This part houses the spring-back mechanism of an ear tag applicator's pin, above the jaws.

Datum: the lower face of the frame's head, heights upward.
- Head: aluminium, bored 9.5 mm right through its 26 mm height. The part goes in from below and must not creep up.
- Guide bush: 8.05 mm outside, 3 mm long, pressed in with its upper face at 0. It must withstand the torque of a spanner on the pin.
- Return spring: 6.65 mm outside, standing on the bush.
- Piston: 6.87 mm rim, running between heights of 19 and 49.2 mm.
- Rubber pad: 7.2 mm across, 1.5 mm thick, with a 4 mm hole through its middle, above the piston at rest.
- Nothing may reach lower than −3.5 mm, where a clip on the plunger comes.
- The spring throws the piston up with 0.42 J, and the blow should be softened.
- Exposed to rain, dirt and knocks; 20,000 pieces a year.

A closed tube guides the piston, keeps dirt off the spring and can use the trapped air as a brake. It is turned from 303 stainless, which machines well and doesn't rust, and is polished.

The bore is 6.9 mm, a close running fit for the piston. Outside, the tube is 8.5 mm above the head, which leaves a 0.8 mm wall. A 0.6 mm hole in the closed end lets the air out slowly, so the piston is braked before it meets the pad.

At the bottom an 11 mm flange, 3 mm thick, stops against the head and surrounds the bush's 8 mm seat with 1.5 mm of metal. The step from 8 to 6.9 mm sets the bush's depth. Seat and bore are cut in one chucking, so bush and piston line up.

Only the first 10 mm above the flange is knurled and pressed. The piston's rim stays 9 mm above that, so any squeeze on the bore doesn't touch its run.

CAD program (FreeCAD, mm):

```python
"""Holder. Pressed into the head from below, up to its flange. The knurled band, drawn plain, lies below the piston's run.

z = 0 is the flange's lower face, 3 mm below the head's lower face. HEAD_S and TUBE_TOP count from a zero 57.5 mm below the head.
"""

import FreeCAD as App
import Part
from FreeCAD import Vector

HEAD_S = 57.5
HEAD_H = 26
TUBE_D = 8.5
TUBE_TOP = 109
TUBE_EDGE = 0.8
TUBE_FLANGE = 11
TUBE_SEAT, KNURL_L, TUBE_BORE, TUBE_END, BUSH_D, BUSH_L = 9.5, 10, 6.9, 0.8, 8, 3  # inside the head and holder
PLAY = 0.03
PRESS = 0.04
VENT_D = 0.6
BUSH_LEAD = 0.3
BUSH_S = HEAD_S - BUSH_L


def turned(profile):
    """A round piece from its (diameter, z) corners."""
    points = [Vector(d / 2, 0, z) for d, z in profile]
    face = Part.Face(Part.makePolygon(points + points[:1]))
    return face.revolve(Vector(0, 0, 0), Vector(0, 0, 1), 360)


length, head, band, lead, seat = TUBE_TOP - BUSH_S, BUSH_L + HEAD_H, BUSH_L + KNURL_L, TUBE_SEAT - PLAY, TUBE_SEAT + PRESS
holder = turned([(BUSH_D + BUSH_LEAD, 0), (TUBE_FLANGE - 1, 0), (TUBE_FLANGE, 0.5), (TUBE_FLANGE, BUSH_L), (seat, BUSH_L), (seat, band), (lead, band + 0.5),
                 (lead, head - 1), (TUBE_D, head), (TUBE_D, length), (0, length), (0, length - TUBE_END), (TUBE_BORE, length - TUBE_END),
                 (TUBE_BORE, BUSH_L), (BUSH_D, BUSH_L), (BUSH_D, BUSH_LEAD)])
top_edges = [e for e in holder.Edges if e.CenterOfMass.z > length - 1e-4]
holder = holder.makeFillet(TUBE_EDGE, top_edges)
result = holder.cut(Part.makeCylinder(VENT_D / 2, length + 1))
Part.show(result)
```
